- Spacer on a motorcycle gearbox's output shaft, between a ball bearing's inner ring and the chain sprocket. A 35 mm lip seal runs on it.
- Datum: the end at the bearing. The sprocket's hub begins at 13 mm.
- Shaft: a 24.99 mm seat up to 4 mm, then a cone down to a neck of 21.3 mm at 9.5 mm, then a spline of 24.8 mm from 12 mm on.
- An O-ring, 20.8 x 2.4 mm, lies in the neck at 10.5 mm. It must stop oil creeping along the shaft, and the collar is pushed over it.
- Clamped by an M20 x 1.5 nut; may be fitted either way round.
- Oil inside, road dirt outside.
- 40,000 a year.

A lip seal with dirt at its edge soon wears a groove in soft steel, so the collar is 16MnCr5, turned from tube and carburised. Its 35 mm outside and its bore are then ground, one for the lip and the other for the O-ring.

The bore is 25.03 mm. It centres on the seat with 0.04 mm of clearance, and passes over the spline. Above the neck it leaves a gap of (25.03 - 21.3) / 2 = 1.87 mm, which squeezes the 2.4 mm cord by about 22%.

On the neck the O-ring stands some 26 mm across, wider than the bore. A lead-in 0.7 mm wide and 1.2 mm deep opens the mouth to 26.4 mm, so the edge does not cut the rubber. Both ends have it, so the collar has no wrong way round.

CAD program (FreeCAD, mm):

```python
"""Output collar. Clamps the crankcase's bearing behind the sprocket, carries the oil seal, and slides over the O-ring"""

import FreeCAD as App
import Part
from FreeCAD import Vector

LEAD_IN = 0.5
OUTPUT_COLLAR = (25.03, 35, 13)
COLLAR_LEAD = (0.7, 1.2)

bore, outside, length = OUTPUT_COLLAR
wide, deep = COLLAR_LEAD
r, big = bore / 2, outside / 2

# A tube's profile with both mouths of its bore chamfered.
profile = [
    Vector(r + wide, 0, 0),
    Vector(big - LEAD_IN, 0, 0),
    Vector(big, 0, LEAD_IN),
    Vector(big, 0, length - LEAD_IN),
    Vector(big - LEAD_IN, 0, length),
    Vector(r + wide, 0, length),
    Vector(r, 0, length - deep),
    Vector(r, 0, deep),
]

face = Part.Face(Part.makePolygon(profile + [profile[0]]))
result = face.revolve(Vector(0, 0, 0), Vector(0, 0, 1), 360)
Part.show(result)
```
